For service on a milling machine's vertical motor and its cables, the rear and top of a tall sheet cover must come off in one go, by one person, with one key. Measure forward and up from the lower rear corner of the cover's sides.

- Sides: 196 apart inside. Their edge rises 648, slopes 42 forward over 32 of height, then runs level at 680.
- A fixed front sheet's lip ends 360 forward on the top.
- Three welded crossbars lie 2 mm inside that edge, each with M5 threads 70 to both sides of the middle: on the rear at heights 20 and 620, on the top 340 forward. Welding leaves them up to 0.5 mm out of place.
- The cover travels with the head and is braked at up to 12 m/s².
- Chips and coolant mist fall on it.
- 120 are needed each year.

One strip of 2 mm DC01 with two bends closes rear, slope and top, so there is no seam between them for mist to enter and only one piece to lift. It is laser-cut, folded and powder-coated. The strip is about 1,018 long and 195 wide, which makes 3.1 kg, easy for one person.

The 195 leaves 0.5 mm to each side sheet, and the front edge stops 1 mm short of the fixed lip. The sheet lies on the crossbars and so comes flush with the sides' edges. Left open, these gaps would let coolant that settles on the top and slope drip through on to the cables. So at assembly, once the screws are in, they are covered there with coolant-resistant adhesive tape, 20 wide: half of it on the sheet, clear of the screws, and the rest folded down over the side sheets or laid on the lip. At the sides it runs on 20 down the rear, past the foot of the slope; below that the gaps stay open, as nothing settles on the upright rear. The tape is peeled off by hand for service and renewed afterwards.

Six 6.6 mm holes take the M5 screws; the extra width covers the bars' scatter from welding. Braking pulls with 3.1 · 12 = 37 N, nothing for six M5.

The part in OpenSCAD (millimetres):

```openscad
// Head back. x = 0 is the cover's middle, y runs to the rear and z up; the lower rear corner of the sides is at y = 1395, z = 1420.

$fn = 96;
eps = 0.1;

CLEAR_M6 = 6.6;
SHEET = 2;
SADDLE_HALF = 98;
HEAD_FRONT = 1005;
HEAD_REAR = 1395;
HEAD_TOP = 2100;
HEAD_BEVEL = [42, 32];
HEAD_STEP = [[1228, 1366], [1283, 1420]];
HEAD_LIP = 30;
TIE_BOLTS = [-70, 70];
TIE_ZS = [1440, 2040];
TIE_Y = 1055;

half = SADDLE_HALF - 0.5;  // at assembly, tape covers the gaps round top and slope
front = HEAD_FRONT + HEAD_LIP + 1;
bottom = HEAD_STEP[1][1];

module drill(d, depth) {
    translate([0, 0, -eps])
        cylinder(d = d, h = depth + 2 * eps);
}

// The sheet's outer face, carried past both free edges
module outline(past = 10) {
    polygon([
        [HEAD_REAR, bottom - past],
        [HEAD_REAR, HEAD_TOP - HEAD_BEVEL[1]],
        [HEAD_REAR - HEAD_BEVEL[0], HEAD_TOP],
        [front - past, HEAD_TOP],
        [front - past, bottom - past]
    ]);
}

// The section of the folded sheet, with bends of inside radius r
module folded(t, r) {
    intersection() {
        difference() {
            offset(r = r + t) offset(delta = -(r + t)) outline();
            offset(r = r) offset(delta = -(r + t)) outline();
        }
        translate([front, bottom])
            square([HEAD_REAR - front + 1, HEAD_TOP - bottom + 1]);
    }
}

// it comes off for the Z motor and the cables
difference() {
    translate([-half, 0, 0])
        rotate([90, 0, 90])
            linear_extrude(height = 2 * half)
                folded(SHEET, SHEET);

    for (x = TIE_BOLTS) {
        for (z = TIE_ZS)
            translate([x, HEAD_REAR - SHEET, z])
                rotate([-90, 0, 0])
                    drill(CLEAR_M6, SHEET);
        translate([x, TIE_Y, HEAD_TOP - SHEET])
            drill(CLEAR_M6, SHEET);
    }
}
```
